Four of these carry the lowest crate floor in a delivery robot's aluminium cabinet. Datum: the cabinet's middle and the tops of its two lengthwise bearers, each 30 mm wide, at ±150 mm.

- Places: 90 and 273 mm fore and aft. The outer two are welded to the bearers and butt against the door sill's inner face, at +220.5 mm. The inner two lift out with the floor.
- Floor: 2 mm sheet on top. Its upper face must clear a lock part that ends 51.5 mm above the bearers.
- Two M5 floor screws, 208 mm toward the wall opposite the doors, enter the outer pair.
- M8 washers, 16 mm across, lie on the bearers at 236 and 306 mm.
- Cables run beyond 225 mm on that far side.
- Load: two 42 kg crates at 3 g, their middles 151 mm fore and aft. Each inner joist takes two thirds of a crate, 820 N, each outer one a third, 410 N.
- Damp air; 160 a year.

Height decides this part, not strength. The floor's top must lie more than 51.5 mm above the bearers, and 50 mm of tube plus the 2 mm sheet gives 52.

I use 30 x 50 x 2 tube in 6063, which welds to the skeleton. Even with all 820 N of an inner joist in the middle of the 300 mm span it sees only 15 MPa. The width of 30 mm stands between the M8 washers with 14 mm on one side and 10 on the other, so the screws can be reached with the outer joists welded in.

At 441 mm it reaches from the sill to the edge of the cable lane. The inner pair sits 3 mm off the sill to lift out freely, and still ends short of the cables.

All four are sawn and drilled alike, with one 7 mm hole in the top wall for an M5 rivet nut. The inner pair does not use it, but there is only one part to stock.

CAD program (FreeCAD, mm):

```python
"""Joist. Origin in the middle of the tube, 25 mm above the tops of the bearers; x points toward the doors, z up.
The outer pair's origin lies on the cabinet's middle line, the inner pair's 3 mm from it, away from the doors."""

import FreeCAD as App
import Part
from FreeCAD import Vector

BAR = 30
AL_WALL = 2
AL_R = 0.5
PILLAR_OUT = 220.5
JOIST_H = 50
FLOOR_SCREW_X = -208


def box_tube(w, h, wall, length, r=AL_R):
    outer = Part.makeBox(length, w, h, Vector(-length / 2, -w / 2, -h / 2))
    outer = outer.makeFillet(r, [e for e in outer.Edges if e.BoundBox.XLength > length / 2])
    inner = Part.makeBox(length, w - 2 * wall, h - 2 * wall, Vector(-length / 2, wall - w / 2, wall - h / 2))
    return outer.cut(inner)


RIVET_NUTS = {5: (7, 11), 6: (9, 14), 8: (11, 16)}  # hole and length, with a small head that sinks flush

joist = box_tube(BAR, JOIST_H, AL_WALL, 2 * PILLAR_OUT)
joist = joist.cut(Part.makeCylinder(RIVET_NUTS[5][0] / 2, JOIST_H, Vector(FLOOR_SCREW_X, 0, 0)))

result = joist
Part.show(result)
```
